On each side of a small drone's tilting camera stands a fixed cheek that bears it, holds its angle by friction and ends its travel. From the tilt axis and the cheek's inner face, the camera's drum (19 mm across) turns 0.2 mm away, with a 5 mm trunnion reaching 3.3 mm in, a 5 × 1.5 mm O-ring on it, and a stop lug 20° wide that reaches 2.0 mm in between radii 5.1 and 8.2 mm; with the camera level this lug runs from straight above the axis to 20° forward of that, and the tilt is 45°, lens down. The body offers a side wall 4.5 mm outward of the inner face, a saddle 3.75 mm below the axis, an end wall 17.6 mm behind it, and a tray that starts 10 mm behind the axis, with its underside 3.8 mm above it and a key under that, 13.5 to 14.7 mm behind the axis and down to 2.7 mm above it. A finger may push with 10 N at the lens, 22 mm from the axis, and 200,000 cheeks a year are wanted.

I want one moulding for left and right, so the cheek is symmetric about its long axis: two key notches and two pairs of stop ribs, of which each side uses half. It is ABS, hollow from the inner face, with 1 mm walls, but 2.1 mm round the trunnion's bore and 2.2 mm above and below the tail's pocket, which leaves 1 mm under each notch.

The round part matches the drum's 19 mm. A tail 7.4 mm high runs back to 17.5 mm, rests on the saddle and takes the key in a notch 1.2 mm deep, which stops the cheek from turning or sliding out.

The trunnion runs in a 5.2 mm bore. In front of it a 7.4 mm seat leaves 1.2 mm for the 1.5 mm cord, a squeeze of 20%, and that gives the friction.

The ribs of a pair stand 65° apart: 20° of lug and 45° of tilt. The finger's 0.22 N·m is shared by two cheeks, so a lug presses with 0.11 / 0.00665 = 17 N on about 4 mm², or 4 MPa. Each rib is 1.35 mm thick and tied to both hub and rim.

The model, in FreeCAD:

```python
"""Camera cheek."""

import math
import FreeCAD as App
import Part
from FreeCAD import Vector

WALL = 1.0
RIB = 1.35  # ribs and bars that carry loads
DRAFT = 1.0  # faces that show
CORE_DRAFT = 0.6  # hidden ribs, bosses and bores
PLAY = 0.2
TILT = 45
DRUM_R = 9.5
TRUNNION_D = 5
LUG_ANGLE = 20
ORING_CORD, ORING_SEAT_D = 1.5, 7.4  # O-ring 5 x 1.5, squeezed 20%, which keeps the tilt by friction
CHEEK_T = 4.5
TAIL_L, TAIL_H, TAIL_KEY = 17.5, 3.7, (13.4, 14.8, 1.2)  # the cheek's tail and its notch


def prism(x0, x1, y0, y1, z0, z1, draft):
    """The rectangle at z0, extruded to z1 and narrowing on the way."""
    inset = abs(z1 - z0) * math.tan(math.radians(draft))
    low, high = (0, inset) if z1 > z0 else (inset, 0)
    y0, y1 = sorted((y0, y1))
    z0, z1 = sorted((z0, z1))
    # a wedge tapers along its y, so it is turned upright
    wedge = Part.makeWedge(
        x0 + low, z0, -y1 + low, -y1 + high, x0 + high,
        x1 - low, z1, -y0 - low, -y0 - high, x1 - high,
    )
    return wedge.rotated(Vector(0, 0, 0), Vector(1, 0, 0), 90)


def peg(d, length, draft=CORE_DRAFT):
    """A round peg, d across at its tip and wider toward its root."""
    return Part.makeCone(d / 2, d / 2 + length * math.tan(math.radians(draft)), length)


def rounded_prism(r0, height, r, draft=DRAFT):
    """A drafted disc whose far edge is rounded."""
    solid = peg(2 * r0, height, -draft)
    rim = [e for e in solid.Edges if abs(e.CenterOfMass.z - height) < 1e-4]
    return solid.makeFillet(r, rim)


def make_camera_cheek():
    """Its own z runs outward along the tilt axis and its x to the rear. Symmetric about y = 0, so one piece serves both sides."""
    key0, key1, key_depth = TAIL_KEY
    inside = CHEEK_T - WALL

    part = rounded_prism(DRUM_R, CHEEK_T, 0.7)
    part = part.fuse(prism(DRUM_R - 2, TAIL_L, -TAIL_H, TAIL_H, 0, CHEEK_T, CORE_DRAFT)).removeSplitter()
    for s in (1, -1):  # notches for the tray's key
        part = part.cut(prism(key0 - 0.05, key1 + 0.05, s * (TAIL_H - key_depth), s * (TAIL_H + 1), CHEEK_T, 0, CORE_DRAFT))
    part = part.cut(peg(2 * (DRUM_R - WALL), inside, -DRAFT))
    part = part.cut(prism(DRUM_R + 0.2, TAIL_L - WALL, -1.5, 1.5, 0, inside, DRAFT))

    added = [peg(ORING_SEAT_D + 2 * WALL, inside)]
    # ribs that the stop lug meets at both ends of the tilt
    for s in (1, -1):
        for angle, side in ((90, -1), (90 + LUG_ANGLE + TILT, 1)):
            rib = prism(ORING_SEAT_D / 2 + 0.3, DRUM_R - 0.9, s * side * -0.02, s * side * RIB, inside, 0.6, CORE_DRAFT)
            added.append(rib.rotated(Vector(0, 0, 0), Vector(0, 0, 1), s * angle))
    part = part.multiFuse(added).removeSplitter()

    part = part.cut(Part.makeCylinder(ORING_SEAT_D / 2, ORING_CORD + 0.3))
    # lead-in at the mouth of the seat
    part = part.cut(Part.makeCone(ORING_SEAT_D / 2 + PLAY, ORING_SEAT_D / 2 - PLAY, 2 * PLAY))
    part = part.cut(Part.makeCylinder((TRUNNION_D + PLAY) / 2, inside))
    return part.removeSplitter()


result = make_camera_cheek()
Part.show(result)
```
